- Carries the rotor of a small propeller motor in two ball bearings. It takes no drive torque; that goes straight from magnets to propeller.
- Heights on the axis, from the motor's mounting face.
- Bearings: 4 mm bore, at 2 to 6 and 7.55 to 11.55. The rotor must slide into them by hand.
- Rotor hub above: hole of 4 mm H7 from 12.3 to 16.9, then 3.8 mm to a flat floor at 17.4. The joint must hold without play when warm, at a repeatable depth.
- Below: an M2.5 x 4 screw with a 0.5 mm washer bears on the lower bearing's inner ring.
- Load: 13 N of lift plus 17 N of spring preload along the axis, and a tilting couple of 0.25 N m at 26,500 rpm.
- Dry weather, dusty air. 8,000 a year.

The same pin must slide in the bearings and grip in the hub, so it has two diameters: a 3.99 mm journal and a 4.03 mm seat above it. Ground to h6, the seat is 0.010 to 0.030 mm tight in the hub's hole.

The top ends in a 3.6 mm pilot, 0.7 mm long. It enters the hole first and stops on the floor, so every shaft goes in equally deep.

420 stainless is turned, hardened and then ground; it resists wear under the bearings and needs no plating. The couple gives 250 N mm on a 6.2 mm³ section, or 40 MPa, which is little for hardened steel.

The foot ends flush with the lower bearing at height 2, so the washer pulls on the bearing's ring. The M2.5 thread is 5 mm deep for 3.5 mm of screw and leaves a wall of about 0.75 mm.

The model, in CadQuery:

```python
"""Shaft."""

import math
import cadquery as cq

EDGE_BREAK = 0.2
BEARING_BORE = 4
STATOR_H = 7
STATOR_Z, LOWER_BEARING_Z = 5.3, 2
STATOR_TOP = STATOR_Z + STATOR_H
SHAFT_PRESS = 0.03
SHAFT_SLIDE = 0.01
SHAFT_DRILLED = 5.1
PILOT_D, PILOT_L = 3.6, 0.7  # the shaft is pressed home: its pilot stops on the flat floor of the bell's bore, which sets the preload
SHAFT_END_Z, SHAFT_THREAD, SHAFT_CORE_L = LOWER_BEARING_Z, 5, 7
SHAFT_TOP = STATOR_TOP + SHAFT_DRILLED


def drill_point(d):
    return d / 2 / math.tan(math.radians(59))


def turned_part(profile):
    """A solid of revolution about z through corners (radius, z)."""
    return cq.Workplane("XZ").polyline(profile).close().revolve(360, (0, 0), (0, 1))


r, seat, neck = (BEARING_BORE - SHAFT_SLIDE) / 2, (BEARING_BORE + SHAFT_PRESS) / 2, SHAFT_TOP - PILOT_L

result = turned_part([
    (1.25, SHAFT_END_Z),
    (r - EDGE_BREAK, SHAFT_END_Z),
    (r, SHAFT_END_Z + EDGE_BREAK),
    (r, STATOR_TOP),
    (seat, STATOR_TOP + 0.1),
    (seat, neck - 2 * EDGE_BREAK),
    (PILOT_D / 2, neck),
    (PILOT_D / 2, SHAFT_TOP),
    (0, SHAFT_TOP),
    (0, SHAFT_END_Z + SHAFT_CORE_L + drill_point(2.05)),
    (1.025, SHAFT_END_Z + SHAFT_CORE_L),
    (1.025, SHAFT_END_Z + SHAFT_THREAD),
    (1.25, SHAFT_END_Z + SHAFT_THREAD),
])
```
